Customers of a rental aircraft clamp their own accessories, and a cargo hanger, to a MIL-STD-1913 rail under its belly. The rail has to be at least 90 mm long and hangs from a 3 mm plate, on the centre line, with screws put in from above. Measured aft from the aircraft's centre, there is room from y -80 to 50. A radio 36 mm wide lies flat on top of the plate from y -29 to 29, so no screw head can be there. In a full-power climb 3 kg of cargo pulls down with about 90 N. Clamps are slid on from the ends and moved often, in dust. The firm needs 200 a year.

The standard fixes the section at the clamp: 21.2 mm wide, with 45° flanks and a 15.6 mm neck. I saw the rail from 6061-T6 bar of that section, then mill the slots, 5.23 mm wide and 3 deep at 10.01 mm pitch. A length of 110 mm gives ten slots and runs from y -68 to 42.

Three M3 screws hold it, at y -53, -33 and 37. All lie on lands beside the slots, which stay free, and all miss the radio. Even if one screw took the whole 90 N, that would be little for an M3 thread in aluminium.

Clamps come on from the ends, so both ends are chamfered, 1 mm on the working face and 1.5 at the corners. The rail is tumbled to take off burrs and anodised against wear.

CAD program (FreeCAD, mm):

```python
"""Rail."""

import math
import FreeCAD as App
import Part
from FreeCAD import Vector

RAIL_W, RAIL_NECK, RAIL_H, RAIL_BEVEL, RAIL_LAND = 21.2, 15.6, 9.4, 2.5, 0.55
SLOT_W, SLOT_DEPTH, SLOT_PITCH, SLOTS = 5.23, 3, 10.01, 10
RAIL_FRONT, RAIL_L = -68, 110
RAIL_LEAD_IN, RAIL_CORNER = 1, 1.5      # chamfers at both ends, on the working face and in plan
RAIL_SLOTS = [RAIL_FRONT + RAIL_L / 2 + SLOT_PITCH * (k - (SLOTS - 1) / 2) for k in range(SLOTS)]
RAIL_SCREWS = [(0, RAIL_SLOTS[k] + SLOT_PITCH / 2) for k in (0, 2, 9)]


def prism(corners, direction):
    """A flat shape through corners (x, y, z), extruded along direction."""
    points = [Vector(*corner) for corner in corners]
    return Part.Face(Part.makePolygon(points + points[:1])).extrude(direction)


def both_sides(half):
    return half + [(-x, *rest) for x, *rest in reversed(half)]


RAIL_PROFILE = both_sides([(RAIL_W / 2 - RAIL_BEVEL, 0), (RAIL_W / 2, RAIL_BEVEL), (RAIL_W / 2, RAIL_BEVEL + RAIL_LAND),
                           (RAIL_NECK / 2, RAIL_BEVEL + RAIL_LAND + (RAIL_W - RAIL_NECK) / 2), (RAIL_NECK / 2, RAIL_H)])

rail = prism([(x, RAIL_FRONT, z) for x, z in RAIL_PROFILE], Vector(0, RAIL_L, 0))
for y in RAIL_SLOTS:
    rail = rail.cut(Part.makeBox(RAIL_W, SLOT_W, SLOT_DEPTH, Vector(-RAIL_W / 2, y - SLOT_W / 2, 0)))
for x, y in RAIL_SCREWS:
    rail = rail.cut(Part.makeCylinder(3 / 2, RAIL_H, Vector(x, y, 0)))
for end, inward in ((RAIL_FRONT, 1), (RAIL_FRONT + RAIL_L, -1)):
    rail = rail.cut(prism([(-RAIL_W / 2, end, 0), (-RAIL_W / 2, end + inward * RAIL_LEAD_IN, 0),
                           (-RAIL_W / 2, end, RAIL_LEAD_IN)], Vector(RAIL_W, 0, 0)))
    for x in (-RAIL_W / 2, RAIL_W / 2):
        rail = rail.cut(prism([(x, end, 0), (x - math.copysign(RAIL_CORNER, x), end, 0),
                               (x, end + inward * RAIL_CORNER, 0)], Vector(0, 0, RAIL_H)))

result = rail.removeSplitter()
Part.show(result)
```
